An instrument lead leaves a small brass housing and is often bent square right behind it. Something has to spread that bend, and straighten again when the lead is let go.
- The lead is 2.6 mm across, passes through the middle and shouldn't be bent tighter than a 13 mm radius.
- The housing's mouth is the datum. Its seat is 5.9 mm across and 5 mm deep, and narrows to 5.2 mm behind that. The housing holds wet epoxy when this part goes in, and the epoxy must be free to rise round the lead.
- It should support the lead for at least 30 mm outside the mouth.
- It sits in air, at up to 150 °C near the housing.
- Quantity: 2,000 a year.

A moulded rubber boot could spread the bend, but it may harden in years at 150 °C. A close-wound coil of 304 wire doesn't, and it straightens by itself.

It is 6.0 mm outside, so it enters the 5.9 mm seat with a light grip until the epoxy cures, and it stops on the step behind. The wire is 0.6 mm. That gives a 4.8 mm bore, with 1.1 mm round the lead for resin, and an index of 5.4/0.6 = 9, which is easy to coil.

The pitch is 0.62 mm, so the turns almost touch and the lead can't bulge out between them. There are 64 turns in 40.3 mm: eight in the seat and 35.3 mm outside. A square bend shared along that length has a radius of about 22 mm, and each turn opens by only 1.6°. The spring is coiled and then stress relieved.

CAD program (FreeCAD, mm):

```python
"""Relief spring. z is 0 at its free end and rises into the housing, whose mouth is at z = 35.3."""

import math

import FreeCAD as App
import Part
from FreeCAD import Vector

SPRING_D = 6
SPRING_WIRE = 0.6
SPRING_PITCH = 0.62  # close wound
SPRING_TURNS = 64

r = (SPRING_D - SPRING_WIRE) / 2
turns = Part.makeLongHelix(SPRING_PITCH, SPRING_TURNS * SPRING_PITCH, r, 0)
tangent = Vector(0, 2 * math.pi * r, SPRING_PITCH)
profile = Part.Wire(Part.makeCircle(SPRING_WIRE / 2, Vector(r, 0, 0), tangent))
spring = Part.Wire(turns.Edges).makePipeShell([profile], True, True)

result = spring.translated(Vector(0, 0, SPRING_WIRE / 2))
Part.show(result)
```
